A spring-loaded lock pin moves up and down in a tool changer arm. This cover closes its bore against chips, carries its spring and ends its travel.

Requirements, with z = 0 on the arm's face and the pin's axis as centre:
- Pin head 19.96 across; its top is at z 7 at rest and must stop at z 20, where only a thumb presses it, in service
- Spring 13 across, standing on the pin round a peg 9 across and 5 high, and 39 long at rest, pushing with 25 to 50 N
- M5 screws, 19 mm either side of the axis, square to the line to the hub
- A clamping ring on the hub comes within 17.5 mm of the axis
- Height at most 62 mm
- Trapped air or coolant mustn't slow the pin
- Wet with coolant; 600 needed a year

Loads are only a spring's and, at the stop, a thumb's, and the place is wet. Brass C360 doesn't rust and turns quickly from bar in two chuckings; the flange is then milled and drilled.

The inside does the work. A 21.5 mm bore clears the pin's head by 0.77 mm a side, so the cap never guides it. At z = 20 the bore steps down to 14 mm, and this shoulder stops the pin. The 14 mm hole runs on to z = 46 and holds the 13 mm spring upright at its 39 mm length. A 4 mm roof brings the height to 50 mm.

Outside, a 26 mm barrel leaves 2.25 mm of wall round the large bore. The flange is 46 mm across and 5 mm thick. The screws' 8.5 mm heads clear the barrel by 1.75 mm and overhang the rim by 0.25 mm, which takes next to nothing from their seat. Its flat, 16 mm from the axis, clears the clamping ring by 1.5 mm. A groove 4 × 1 mm under the flange runs out to that flat and lets air and coolant escape.

The model, in build123d:

```python
"""Lock cap."""

from build123d import *

UP = (Align.CENTER, Align.CENTER, Align.MIN)
M5_CLEAR = 5.5
BODY_T = 35
LOCK_Z = -3
LOCK_L = 45
LOCK_STROKE = 13
CAP_D, CAP_H, CAP_EDGE_R = 26, 50, 1
CAP_FLANGE_D, CAP_FLANGE_T, CAP_FLAT = 46, 5, 16
CAP_SCREWS = [(0, 19), (0, -19)]
CAP_BORE, CAP_BORE_L = 21.5, LOCK_Z + LOCK_L + LOCK_STROKE - BODY_T
CAP_SEAT_D, CAP_SEAT_L = 14, 46
VENT_W, VENT_H = 4, 1  # groove under the cap, so that trapped air or coolant doesn't slow the pin


def flange():
    """The cap's flange, its flat on the -X side, toward the hub."""
    with BuildSketch() as sketch:
        Circle(CAP_FLANGE_D / 2)
        split(bisect_by=Plane.YZ.offset(-CAP_FLAT))
        with Locations(CAP_SCREWS):
            Circle(M5_CLEAR / 2, mode=Mode.SUBTRACT)
    return sketch.sketch


with BuildPart() as cap:
    extrude(flange(), CAP_FLANGE_T)
    Cylinder(CAP_D / 2, CAP_H, align=UP)
    fillet(cap.edges().sort_by(Axis.Z)[-1], CAP_EDGE_R)
    Cylinder(CAP_BORE / 2, CAP_BORE_L, align=UP, mode=Mode.SUBTRACT)
    Cylinder(CAP_SEAT_D / 2, CAP_SEAT_L, align=UP, mode=Mode.SUBTRACT)
    Box(CAP_FLAT, VENT_W, VENT_H, align=(Align.MAX, Align.CENTER, Align.MIN), mode=Mode.SUBTRACT)

result = cap.part
```
